On each side of our walker, the removable front frame joins an upright column. I need the piece that carries the lower joint.

Take the column's axis as datum. The column is 6061 tube, 32 mm outside with a 3.3 mm wall, and your piece stays on it for good, pointing straight forward. The front frame's tube has the same section (bore 25.4 mm). Its end face sits 57 mm ahead of the datum, in line with your piece. It has two 6.6 mm holes in its underside, 12 and 47 mm from that end, and must come off for transport with ordinary tools from below.

Worst load is a user leaning on the armrest: 250 N downward, 235 mm ahead of the datum. Indoor use, wiped down daily. We need 300 a year, and the outside should run on flush from the tube.

The piece has to become part of the column, yet let the front tube slide off. I turn it from 32 mm 6061-T6 bar, which welds to the column, and powder-coat it after welding with the fit masked.

The rear end is coped to 32.2 mm, which leaves a 0.1 mm weld gap round the column. The full 32 mm diameter runs to a shoulder at 57 mm, where the tube butts flush. From there a 25 mm spigot reaches 56 mm into the 25.4 mm bore, far enough to pass both holes. Its tip is chamfered for entry.

A 17 mm bore runs right through. It leaves a 4 mm spigot wall, enough for four turns of M6, and gives the screw tips room. The two threads go through the lower wall only.

At the first thread the load has a lever of 166 mm: 250 × 0.166 = 41.5 N m, or about 46 MPa.

CAD program (CadQuery, mm):

```python
"""Crossbar stub. Origin on the column's axis, z forward."""

import cadquery as cq

TUBE_D = 32
CORE_D = 25
HOLE_PITCH = 17.5                           # step of every height, depth and width setting on the frame
COPE_GAP, HORN = 0.2, 7                     # weld gap of a coped end; its horns stop short of the other tube's axis
POST_Y = 165
JOINT_Y = -222
SPIGOT_L = 56
CORNER_HOLES = (12, 12 + 2 * HOLE_PITCH)


def profile(*points):
    """The half section of a turned piece, as (diameter, z)."""
    return cq.Workplane("XZ").polyline([(d / 2, z) for d, z in points]).close()


end = -JOINT_Y - POST_Y
stub = profile(
    (CORE_D - 8, HORN),
    (TUBE_D, HORN),
    (TUBE_D, end),
    (CORE_D, end),
    (CORE_D, end + SPIGOT_L - 1),
    (CORE_D - 2, end + SPIGOT_L),
    (CORE_D - 8, end + SPIGOT_L),
).revolve(360, (0, 0, 0), (0, 1, 0))

cope = cq.Workplane("XZ").circle((TUBE_D + COPE_GAP) / 2).extrude(30, both=True)
corner_holes = (
    cq.Workplane("XZ")
    .pushPoints([(0, end + s) for s in CORNER_HOLES])
    .circle(6 / 2)
    .extrude(CORE_D)
)

result = stub.cut(cope).cut(corner_holes)
```
